Round guide rails on a saw are held by clamp-type supports. Each support needs a seat on the welded frame, and this part is that seat.

- Below: the flat top of a steel channel, 40 wide, 66 under the rail's axis.
- Above: a support with a sole 112 x 30 and the rail's axis 44 over it. Two M10 x 30 screws, 86 apart, pass through its 12 mm foot.
- The seat must fix the support across the rail, to 0.02, without measuring at assembly.
- All eight seats of a machine must be level with each other.
- Load: 235 N down.
- On the side toward the machine's middle, a blade comes within 60 of the seat's centre.

The height follows from the neighbours: 66 less 44 leaves 22. That is enough steel for an M10 thread, and the 30 mm screws reach 18 into it.

The pad is S235 flat bar, 36 wide so that it stays on the 40 mm flange with its welds. Its body is 114 long. On the blade's side it ends 57 from the centre, 3 clear.

At the other end a ledge 6 wide stands 3 above the seat, with its face 56 from the centre, which is half the support's length. The fitter pushes the support against it and tightens the screws.

Welding would spoil faces cut beforehand. So the pads are sawn and welded on, the frame is stress-relieved, and then all eight seats, ledges and threads are cut in one setting.

CAD program (FreeCAD, mm):

```python
"""Rail pad."""

import FreeCAD as App
import Part
from FreeCAD import Vector

PAD_L, PAD_W, PAD_T = 114, 36, 22
LEDGE_W, LEDGE_H = 6, 3  # a milled ledge at the outer end of each pad lines up the rail supports
SUPPORT_L = 112
SUPPORT_HOLES = 86


def pair(spacing):
    return -spacing / 2, spacing / 2


def holes(places, d):
    return [Part.makeCylinder(d / 2, PAD_T + 2, Vector(x, y, -1)) for x, y in places]


def make_rail_pad():
    piece = Part.makeBox(PAD_L, PAD_W, PAD_T, Vector(-PAD_L / 2, -PAD_W / 2, 0))
    ledge = Part.makeBox(LEDGE_W, PAD_W, PAD_T + LEDGE_H, Vector(SUPPORT_L / 2, -PAD_W / 2, 0))
    piece = piece.fuse(ledge).removeSplitter()
    return piece.cut(holes([(x, 0) for x in pair(SUPPORT_HOLES)], 10))


result = make_rail_pad()
Part.show(result)
```
